The link that bends the knee of a powered leg brace runs from a crank pin to a stud on the shin. Both pins are 12 mm in diameter, parallel and 368.5 mm apart. On the crank pin the link has 22.4 mm between shoulder and circlip; on the stud it has 24.4 mm. Eight times a minute it swings and its force reverses, up to 5.5 kN in push and pull. A force sensor is pressed into it 45 mm below the crank pin, on the line between the pins and parallel to them. The sensor's body is 14 mm in diameter and 19 mm long, with a head on the side toward the patient. The joints get no grease in service. Two a machine, 600 a year.

A straight link with three cross holes needs no more than bar stock. I saw it from 25 x 20 mm flat bar in 6061-T6, 396.5 mm long. It weighs about 0.51 kg; in steel it would be three times that, swinging with every step.

The weakest section is at a hole, where (25 − 14) × 20 = 220 mm² is left. 5.5 kN gives 25 MPa there, low enough for a load that reverses all day.

All three holes are 14 mm, so one reamer makes them in one jig. The outer two each take a pair of flanged, PTFE-lined bushes for the 12 mm pins, which run dry. The thickness of 20 mm plus two 1 mm flanges fills 22 of the 22.4 mm on the crank pin, and holds the sensor's full body. Each end stands 14 mm past its pin's centre.

The part in CadQuery (millimetres):

```python
"""Knee rod."""

import cadquery as cq

ROD_L = 368.5
BUSH_D = 14
ROD_W = 25
ROD_T = 20
FORCE_AT = 45

ROD_END = 14

rod = (
    cq.Workplane("YZ")
    .workplane(offset=-ROD_END)
    .rect(ROD_T, ROD_W)
    .extrude(ROD_L + 2 * ROD_END)
    .edges("|X")
    .fillet(2)
)

holes = (
    cq.Workplane("XZ")
    .pushPoints([(0, 0), (FORCE_AT, 0), (ROD_L, 0)])
    .circle(BUSH_D / 2)
    .extrude(ROD_T, both=True)
)

result = rod.cut(holes)
```
